We need the threaded body of a channel nut, 1,000,000 a year, for dry interiors. Datum: the thread's axis at the back face.

- **Bolt:** M8 x 1.25, in a 6H thread right through, entering from the front.
- **Channel:** mouth 22.2 mm, inside walls 36.3 mm apart. The body enters lengthwise, turns clockwise seen from the bolt, and must stop itself just past 90 degrees.
- **Lips:** edges 2.5 mm thick, centred 12.35 mm either side of the axis, bearing on the front.
- **Depth:** 7.4 mm at most; a spring needs the rest.
- **Spring:** 1.1 mm wire, coil 18.3 mm across, on the back. Its straight tail runs crosswise, centred 8.6 mm along the length from the axis and 0.95 mm below the back, from 4.5 to 9.5 mm off the centreline. Hold it there permanently, without extra pieces.
- **Loads:** 6 kN pull-out, 2.4 kN along the channel, 8.4 N m bolt torque.

Bending across the thread sets the thickness. Half the pull on a 9.8 mm lever, over a net section modulus of about 86 mm³, gives 3,000 x 9.8 / 86 = 342 MPa, against a yield of at least 355 MPa. S355 bar, 7 mm thick and coined to 6.9 mm, carries that; 6 mm bar would yield, and 8 mm exceeds the depth.

The plan is 35 x 19.5 mm. Two opposite corners are cut back by arcs, so the body turns one way; the full corners meet the walls at about 94 degrees.

At this volume one coining blow shapes both faces: two grooves 25 mm apart with 20 staggered teeth for the lips, both countersinks, and the tail's slot. The slot is 1.5 mm deep with sloping walls, about one wire wide at the wire's centre. The hole is then pierced and tapped.

The steel stays unhardened, so a blade can fold the slot's rims over the wire as two lips 0.4 mm thick. Its mark is 0.7 mm deep and lies outside the coil.

CAD program (build123d, mm):

```python
"""Nut body. The front, which grips the lips, is on z = 0; the back, the brief's datum, is on z = THICK."""

from build123d import *

LENGTH, WIDTH = 35, 19.5  # passes the channel's mouth of 22.2, stops between walls 36.3 apart
BAR_THICK = 7
THICK = BAR_THICK - 0.1  # coined on both faces, to a thickness that the hole's punch bears
RELIEF = 3.5  # two corners are cut back so far, and let the nut turn clockwise
END_LEAN = 7  # degrees; the ends lean in toward the back
EDGE_R, END_R = 0.6, 0.3  # the bar's edges, and those of the cropped ends, whose full corners stop the turn
THREAD = 8
CORE = 6.9
COUNTERSINK = 8.75  # 90 degrees at both mouths, as on an ISO 4032 M8 nut
DISH_D, DISH_DEPTH = 12.5, 0.3  # leaves 6.6 round the hole; that nut is 6.44 to 6.8 high
GROOVE_SPACING, GROOVE_RIM, GROOVE_DEPTH = 25, 5.6, 1.5
GROOVE_FLOOR = 2  # between the teeth
LAND_DROP = 0.5  # the lands outside the grooves stand back from the gripping face
BULGE_R, BULGE = 3.2, 0.25  # metal that coining pushes out beside a groove's end
WIDEST_Z = LAND_DROP + END_R
TEETH, TOOTH_PITCH = 5, 4  # on each wall, staggered
TOOTH_LENGTH, TOOTH_WIDTH, TOOTH_HEIGHT = 3, 2.6, 1.3
WIRE, COIL_OUTER = 1.1, 18.3
COIL_R = (COIL_OUTER - WIRE) / 2
SLOT_END, SLOT_RIM = -2.5, 1.6
SLOT_FLOOR, SLOT_DEPTH = 0.9, 1.5
TAIL_Z = WIRE / 2 - SLOT_DEPTH
STAKE_AT, STAKE_SKEW = (9.6, 7.5), -20  # a parallel blade, which comes down outside the coil
STAKE_LENGTH, STAKE_WIDTH = 5.4, 2
STAKE_DEPTH, LIP, LIP_GAP = 0.7, 0.4, 0.4
SWELL_R, SWELL = 3.8, 0.2  # the rest of the displaced metal rises round the mark


def make_tooth():
    """A wedge on the groove's floor: its crest falls from the rim at x = 0 to past the middle."""
    with BuildPart() as tooth:
        with BuildSketch(Plane.YZ) as root:
            Polygon((-TOOTH_WIDTH / 2, 0), (0, -TOOTH_HEIGHT), (TOOTH_WIDTH / 2, 0), align=None)
        loft([root.sketch, Vertex(TOOTH_LENGTH, 0, 0)])
    return tooth.part


def make_groove():
    """The room of one groove, between its two rows of teeth."""
    tooth = make_tooth()
    with BuildPart() as groove:
        with BuildSketch(Plane.XZ):
            Polygon((-GROOVE_RIM / 2, 0), (GROOVE_RIM / 2, 0),
                    (GROOVE_FLOOR / 2, GROOVE_DEPTH), (-GROOVE_FLOOR / 2, GROOVE_DEPTH), align=None)
        extrude(amount=WIDTH / 2 + 1, both=True)
        with PolarLocations(0, 2), Locations((-GROOVE_RIM / 2, -TOOTH_PITCH / 4, GROOVE_DEPTH)):
            with GridLocations(0, TOOTH_PITCH, 1, TEETH):
                add(tooth, mode=Mode.SUBTRACT)
    return groove.part


def make_outline():
    """The body in plan, with two full corners as stops and two relieved ones."""
    with BuildSketch() as outline:
        with BuildLine():
            for x, y, relief in ((LENGTH / 2, WIDTH / 2, RELIEF), (-LENGTH / 2, -WIDTH / 2, -RELIEF)):
                Polyline((relief - x, -y), (x, -y), (x, 0))
                TangentArc((x, 0), (x - relief, y), tangent=(0, y))
        make_face()
    return outline.sketch


def make_bulge():
    """Half a flat lens, facing -y."""
    with BuildPart() as bulge:
        with BuildSketch():
            with BuildLine():
                TangentArc((0, -BULGE), (-BULGE_R, 0), tangent=(-1, 0))
                Polyline((-BULGE_R, 0), (0, 0), (0, -BULGE))
            make_face()
        revolve(axis=Axis.Y, revolution_arc=180)
    return bulge.part


def make_coined_body():
    """The body as it leaves the coining die, before its hole is pierced."""
    outline, groove, bulge = make_outline(), make_groove(), make_bulge()
    with BuildPart() as body:
        with BuildSketch(Plane.XY.offset(LAND_DROP)):
            add(outline)
        extrude(amount=THICK - LAND_DROP)
        ends = body.faces().filter_by(lambda f: abs(f.center().X) > GROOVE_SPACING / 2)
        draft(ends, Plane.XY.offset(WIDEST_Z), END_LEAN)
        fillet(body.edges().filter_by(Axis.X).group_by(Axis.Z)[-1], EDGE_R)
        rims = body.edges().filter_by(lambda e: abs(e.center().X) > GROOVE_SPACING / 2 or e.center().Z < WIDEST_Z)
        fillet(rims.filter_by(lambda e: abs(e.center().Y) > 1), END_R)  # all but the ends' tangent lines
        with BuildSketch(Plane.YZ):  # gripping face
            RectangleRounded(WIDTH, THICK / 2, EDGE_R, align=(Align.CENTER, Align.MIN))
        extrude(amount=GROOVE_SPACING / 2, both=True)
        with PolarLocations(GROOVE_SPACING / 2, 2):
            with Locations((0, -WIDTH / 2, WIDEST_Z)):
                add(bulge)
            add(groove, mode=Mode.SUBTRACT)
        with Locations((0, 0, THICK - DISH_DEPTH / 2)):
            Cone(COUNTERSINK / 2, DISH_D / 2, DISH_DEPTH, mode=Mode.SUBTRACT)
        with Locations(Plane.XY, -Plane.XY.offset(THICK - DISH_DEPTH)):
            Cone(COUNTERSINK / 2, CORE / 2, (COUNTERSINK - CORE) / 2, align=None, mode=Mode.SUBTRACT)
        with BuildSketch(Plane.XZ.offset(-SLOT_END)), Locations((COIL_R, THICK)):
            Polygon((-SLOT_RIM / 2, 0), (-SLOT_FLOOR / 2, -SLOT_DEPTH),
                    (SLOT_FLOOR / 2, -SLOT_DEPTH), (SLOT_RIM / 2, 0), align=None)
        extrude(amount=-WIDTH, mode=Mode.SUBTRACT)
    return body.part


def make_lips():
    """The slot's two rims, as the notch of the staking blade leaves them on the wire."""
    with BuildPart() as lips:
        with BuildSketch(Plane.XZ), Locations((COIL_R, THICK + TAIL_Z)):
            Circle(WIRE / 2 + LIP)
            Rectangle(STAKE_LENGTH, WIRE, align=(Align.CENTER, Align.MIN), mode=Mode.INTERSECT)
            Circle(WIRE / 2, mode=Mode.SUBTRACT)
            Rectangle(LIP_GAP, 2 * WIRE, mode=Mode.SUBTRACT)
        extrude(amount=-WIDTH / 2)
        with BuildSketch(), Locations(STAKE_AT):
            Rectangle(STAKE_LENGTH, STAKE_WIDTH, rotation=STAKE_SKEW)
        extrude(amount=THICK, mode=Mode.INTERSECT)
    return lips.part


def make_swell(back):
    """The low mound that staking raises on the back."""
    with BuildPart() as swell:
        extrude(back, amount=SWELL)
        with Locations((*STAKE_AT, THICK)):
            Cone(SWELL_R, 0.75 * SWELL_R, SWELL, align=None, mode=Mode.INTERSECT)
    return swell.part


staked = True

coined, lips = make_coined_body(), make_lips()
swell = make_swell(coined.faces().sort_by(Axis.Z)[-1])
with BuildPart() as body:
    add(coined)
    Hole(THREAD / 2)
    if staked:
        add(swell)
        with BuildSketch(Pos(*STAKE_AT, THICK) * Rot(0, 0, STAKE_SKEW) * Plane.XZ.location):
            Polygon((-STAKE_LENGTH / 2, SWELL), (-STAKE_LENGTH / 2, -STAKE_DEPTH), (0, -STAKE_DEPTH),
                    (STAKE_LENGTH / 2, -SWELL), (STAKE_LENGTH / 2, SWELL), align=None)
        extrude(amount=STAKE_WIDTH / 2, both=True, mode=Mode.SUBTRACT)  # the blade's mark, deepest at the slot
        add(lips)

result = body.part
```
